The left of two plates that hold a breaker's closing mechanism bolts to the housing 65 mm behind the camshaft, at M8 threads 20 mm outboard of its inner face, 64 mm below and 184 mm above the camshaft. Rearward and upward from the camshaft's 22 mm bush it takes 10 mm journals at (-38, 51), (-8, 102) and (-26, 136), an 8 mm latch shaft (14, 137), a 6 mm spring stud (19, 190), M6 stays (-46, -56), (-14, -60), (49, 140), M4 deck screws (4, 167), (40, 167), M4 earth screw (34, 188), 3 mm screws for button guide (-45.5, 116), (-45.5, 144) and limit switch (17.6, -17.4), (27.9, 4.8), and an 8 x 24 mm spring bridge standing at (35.5, -86); the 20 mm pole shaft (48, 103) is fitted beforehand. Estimated peaks: 3.2 kN at (-8, 102) and 2.7 kN at (14, 137); 20,000 a year.

So many shafts in one plane suit a stamped plate better than a machined frame. It is 4 mm S235, pierced and notched, and its pivot holes are reamed in a jig, since punched holes would not hold the shafts' positions closely enough.

The fault loads press the hook's journal hole with 3,200 / (10 x 4) = 80 MPa and the latch shaft's with 2,700 / (8 x 4) = 84 MPa, well within S235; both loads are still to be tested.

Two ears, 28 mm wide, are turned outward to the housing face. The space between the plates stays free, and the M8 bolts can be reached from the front. The pole shaft is already in place, so the plate has a throat 55 mm high that is open to the rear and slides over it with 4 mm to spare in front and above. The spring bridge stands on the floor of a 24.3 x 8.6 mm slot, held down by its spring. Further holes stay empty on this side.

The model, in OpenSCAD:

```openscad
// Left plate. x = 0 is midway between the two plates, y runs rearward and z upward; the camshaft is at y = 70, z = 112.

$fn = 96;
eps = 0.01;

CLEAR_3 = 3.4;
CLEAR_4 = 4.5;
CLEAR_6 = 6.6;
CLEAR_8 = 9;
HOUSING_FRONT = 135;
LOWER_BOLT = [111, 48];
PIN_D = 8;
OPENING_ANCHOR = [89, 302];
PLATE_X = 41;
PLATE_T = 4;
PLATE_OUT = PLATE_X + PLATE_T;
PLATE_FRONT = [[80, 310], [56, 274], [14, 274], [14, 42], [64, 42], [64, 17]];
PLATE_R = 5;
THROAT_Y = 104;
THROAT_Z = [174, 229];  // clears the pole shaft; the room below it matches the right plate's, where a pin goes in from the side
FLANGE_TIP = 71;
FLANGE_W = 28;
FLANGE_BOLTS = [[61, LOWER_BOLT[1]], [61, 296]];
STAYS = [[24, 56], [56, 52], [119, 252]];
DECK_EAR = [92, 279];
DECK_PITCH = 36;
DECK_SCREWS = [for (side = [-1, 1]) [DECK_EAR[0] + side * DECK_PITCH / 2, DECK_EAR[1]]];
STUD_D = 6;
HOOK = [62, 214];
TRIP_LATCH = [84, 249];
RELEASE = [44, 248];
JOURNAL_D = 10;
GUIDE_SCREWS = [[24.5, 228], [24.5, 256]];
LEVER = [32, 163];
SPRING_FOOT = [105.5, 34];
BRIDGE_T = 8;
BRIDGE_TENON = 24;
BRIDGE_Z = SPRING_FOOT[1] - BRIDGE_T;
BRIDGE_SLOT = [BRIDGE_TENON + 0.3, BRIDGE_T + 0.6];  // the spring seats the bridge on the floors of its slots
CAM = [70, 112];
BUSH_D = 22;
TEETH = 30;
TOOTH = 360 / TEETH;
PAWL_ARM = 38;
HOLD_PAWL_ANGLE = -9 * TOOTH;
PAWL_PIN = 3;
PAWL_TAIL = [48, 2];  // with the pawl's pivot at [PAWL_ARM, 0] from the camshaft
PAWL_ANCHOR = [48, 26];
HANDLE_STOP_ANGLE = 46;
HANDLE_ANCHOR = [82, 25];
CHARGE_FLAG = [114, 162];
CHARGE_PIN = polar(CHARGE_FLAG, 18, -144);
CHARGE_ANCHOR = polar(CHARGE_PIN, norm(PAWL_ANCHOR - PAWL_TAIL), -54);
SWITCH_CAM_R = 12;
MICROSWITCH_HOLES = [[-11.1, 5.15], [11.1, -5.15]];
MICROSWITCH_PLUNGER = [6.3, 10.75];
LIMIT_SWITCH = [CAM[0] + SWITCH_CAM_R + MICROSWITCH_PLUNGER[1], CAM[1] - MICROSWITCH_PLUNGER[0]];
PLATE_EARTH = [119, 100];
UPPER_EARTH = [104, 300];

HOLD_PAWL = polar(CAM, PAWL_ARM, HOLD_PAWL_ANGLE);
HANDLE_STOP = polar(CAM, PAWL_ARM, HANDLE_STOP_ANGLE);
HOLD_ANCHOR = round_camshaft(PAWL_ANCHOR, HOLD_PAWL_ANGLE);
LIMIT_SCREWS = [for (h = MICROSWITCH_HOLES) [LIMIT_SWITCH[0] - h[1], LIMIT_SWITCH[1] + h[0]]];

rear = HOUSING_FRONT - 2 * PLATE_T;
bend = [PLATE_OUT + PLATE_T, rear];

function polar(start, length, angle) = start + length * [cos(angle), sin(angle)];

function round_camshaft(point, angle) =
    polar(CAM, norm(point), atan2(point[1], point[0]) + angle);

module discs(d, centres) {
    for (c = centres) translate(c) circle(d = d);
}

// Web outline in y and z; the corners on the rear edge stay sharp.
module web_outline() {
    beyond = rear + 4 * PLATE_R;
    bottom = PLATE_FRONT[5][1];
    top = PLATE_FRONT[0][1];
    intersection() {
        offset(r = PLATE_R) offset(delta = -PLATE_R)
            offset(r = -PLATE_R) offset(delta = PLATE_R)
                polygon(concat(PLATE_FRONT, [
                    [beyond, bottom],
                    [beyond, THROAT_Z[0]],
                    [THROAT_Y, THROAT_Z[0]],
                    [THROAT_Y, THROAT_Z[1]],
                    [beyond, THROAT_Z[1]],
                    [beyond, top]
                ]));
        square([rear, top + 1]);
    }
}

module web() {
    translate([PLATE_X, 0, 0]) rotate([90, 0, 90])
        linear_extrude(height = PLATE_T)
            difference() {
                web_outline();
                translate([SPRING_FOOT[0] - BRIDGE_SLOT[0] / 2, BRIDGE_Z]) square(BRIDGE_SLOT);
                discs(BUSH_D, [CAM]);
                discs(JOURNAL_D, [LEVER, HOOK, RELEASE]);
                discs(PIN_D, [TRIP_LATCH, HANDLE_STOP]);
                discs(STUD_D, [OPENING_ANCHOR, HANDLE_ANCHOR, HOLD_PAWL, CHARGE_FLAG]);
                discs(CLEAR_6, STAYS);
                discs(CLEAR_4, DECK_SCREWS);
                discs(4, [PLATE_EARTH, UPPER_EARTH]);
                discs(CLEAR_3, GUIDE_SCREWS);
                discs(PAWL_PIN, concat([HOLD_ANCHOR, CHARGE_ANCHOR], LIMIT_SCREWS));
            }
}

// Flange bent outwards from the web, with its bolt hole.
module flange(bolt) {
    step = 90 / 24;
    difference() {
        translate([0, 0, bolt[1]])
            linear_extrude(height = FLANGE_W, center = true)
                polygon(concat(
                    [[PLATE_X, rear - 1], [PLATE_OUT, rear - 1]],
                    [for (a = [180 : -step : 90]) polar(bend, PLATE_T, a)],
                    [[FLANGE_TIP, rear + PLATE_T], [FLANGE_TIP, HOUSING_FRONT]],
                    [for (a = [90 : step : 180]) polar(bend, 2 * PLATE_T, a)]
                ));
        translate([bolt[0], rear - eps, bolt[1]]) rotate([-90, 0, 0])
            cylinder(d = CLEAR_8, h = 2 * PLATE_T + 2 * eps);
    }
}

module right_plate() {
    union() {
        web();
        for (bolt = FLANGE_BOLTS) flange(bolt);
    }
}

mirror([1, 0, 0]) right_plate();
```
